The turning column of a model crane needs a fixed housing on the deck, which carries a 6 N m tipping moment. Heights are from the deck's top. The 3 mm deck has a 36.3 mm hole and four M3 threads on a 57 mm circle.

- Two bearings, 32 mm outside and 7 wide, start at 0.5 and 9.3 mm.
- A fixed gear wheel sits at 17.5 mm: 45.3 mm root circle, four M2 screws on a 38.6 mm circle, and a 32 mm centring spigot 1.1 mm long.
- A pinion, 9.5 mm over its teeth, circles 27.5 mm from the axis, down to 17 mm.
- A 3 mm stop pin circles at 31.5 mm, down to 10 mm, and must meet a fixed 3 mm dowel.
- The rotating cover, 80 mm across, has its rim at 19 mm.

Grit must stay out. We build 300 a year.

Concentric seats decide the process: I turn the housing from 6061 aluminium and anodise it. The bearings' centres are 8.8 mm apart, so 6 N m puts 680 N on each, only 3 MPa on its seat. A 1.8 mm ledge keeps their outer rings apart. The upper seat runs on to the top of the hub, where it also centres the gear wheel's spigot, 0.1 mm clear of the bearing.

The hub is 45 mm across. That carries the wheel up to its teeth, leaves room for the M2 threads, and clears the pinion by 0.25 mm.

Round the hub is a deep well with a 5 mm floor. The M3 screw heads on it reach 8 mm, so the moving stop pin passes 2 mm above them. The fixed dowel is pressed into a reamed hole in the same floor.

A 2.5 mm outer wall ends 0.5 mm under the rotating rim and shields the teeth from coarse grit. Below, a 36 mm pilot locates the housing in the deck.

The wall alone would let grit finer than 0.5 mm pass under the rim. So after anodising I glue a soft felt ring, 70 mm inside, 73 mm outside and 1 mm thick, to the top of the wall. The rim squeezes it to half its thickness and rubs on it as it turns, which closes the gap all round.

CAD program (OpenSCAD, mm):

```openscad
// Slew housing. The deck's top, from which the brief measures heights, lies at z = 56.

$fn = 96;
eps = 0.01;

M2 = 2;
M2_PITCH = 0.4;  // ISO metric coarse
M3_CLEAR = 3.2;  // ISO 273 fine
POINT = 0.18;  // height of a 140 degree drill point, in diameters
DECK_UNDER = 53;
DECK_T = 3;
DECK = DECK_UNDER + DECK_T;
HOUSING_R = 37;
HOUSING_IN = 34.5;
HOUSING_FLOOR = 61;
HOUSING_TOP = 74.5;  // a felt ring 1 mm thick is glued on here; it closes the 0.5 mm under the rotating rim
PILOT_R = 18;
HOUSING_SCREW_R = 28.5;
BEARING_R = 16;
BEARING_W = 7;
LOWER_BEARING = 56.5;
UPPER_BEARING = 65.3;
HUB_TOP = 73.5;
SHOULDER_R = 14.6;
MODULE = 0.5;
WHEEL_TEETH = 93;
WHEEL_SCREW_R = 19.3;
STOP_R = 31.5;
FIXED_STOP = 330;
STOP_HOLE = 2.97;
BORE_CHAMFER = 0.4;
RIM_CHAMFER = 0.3;

hub = MODULE * (WHEEL_TEETH / 2 - 1.5);

module polar(r, angle, z) {
    rotate([0, 0, angle]) translate([r, 0, z]) children();
}

// A through hole, down from its mouth.
module drill(d, depth) {
    translate([0, 0, -depth - eps]) cylinder(d = d, h = depth + 2 * eps);
}

// A blind tapped hole: thread to depth, the tap drill so many pitches further.
module tap(m, pitch, depth, under = 2) {
    core = m - pitch;
    end = depth + under * pitch;
    rotate_extrude()
        polygon([
            [0, eps],
            [m / 2, eps],
            [m / 2, -depth],
            [core / 2, -depth],
            [core / 2, -end],
            [0, -end - POINT * core]
        ]);
}

// Half the section (r, z) of the housing.
module section() {
    b = BORE_CHAMFER;
    c = RIM_CHAMFER;
    polygon([
        // pilot
        [BEARING_R, DECK - 2 + b],
        [BEARING_R + b, DECK - 2],
        [PILOT_R - b, DECK - 2],
        [PILOT_R, DECK - 2 + b],
        [PILOT_R, DECK],
        // outer wall
        [HOUSING_R - c, DECK],
        [HOUSING_R, DECK + c],
        [HOUSING_R, HOUSING_TOP - c],
        [HOUSING_R - c, HOUSING_TOP],
        [HOUSING_IN, HOUSING_TOP],
        [HOUSING_IN, HOUSING_FLOOR],
        // hub
        [hub, HOUSING_FLOOR],
        [hub, HUB_TOP],
        [BEARING_R + b, HUB_TOP],
        [BEARING_R, HUB_TOP - b],
        // shoulder between the bearings
        [BEARING_R, UPPER_BEARING],
        [SHOULDER_R, UPPER_BEARING],
        [SHOULDER_R, LOWER_BEARING + BEARING_W],
        [BEARING_R, LOWER_BEARING + BEARING_W]
    ]);
}

module housing() {
    difference() {
        rotate_extrude($fn = 240) section();

        for (k = [0:3]) {
            polar(HOUSING_SCREW_R, 90 * k, HOUSING_FLOOR)
                drill(M3_CLEAR, HOUSING_FLOOR - DECK);
            polar(WHEEL_SCREW_R, 45 + 90 * k, HUB_TOP)
                tap(M2, M2_PITCH, 4.7);
        }
        polar(STOP_R, FIXED_STOP, HOUSING_FLOOR)
            drill(STOP_HOLE, HOUSING_FLOOR - DECK);
    }
}

housing();
```
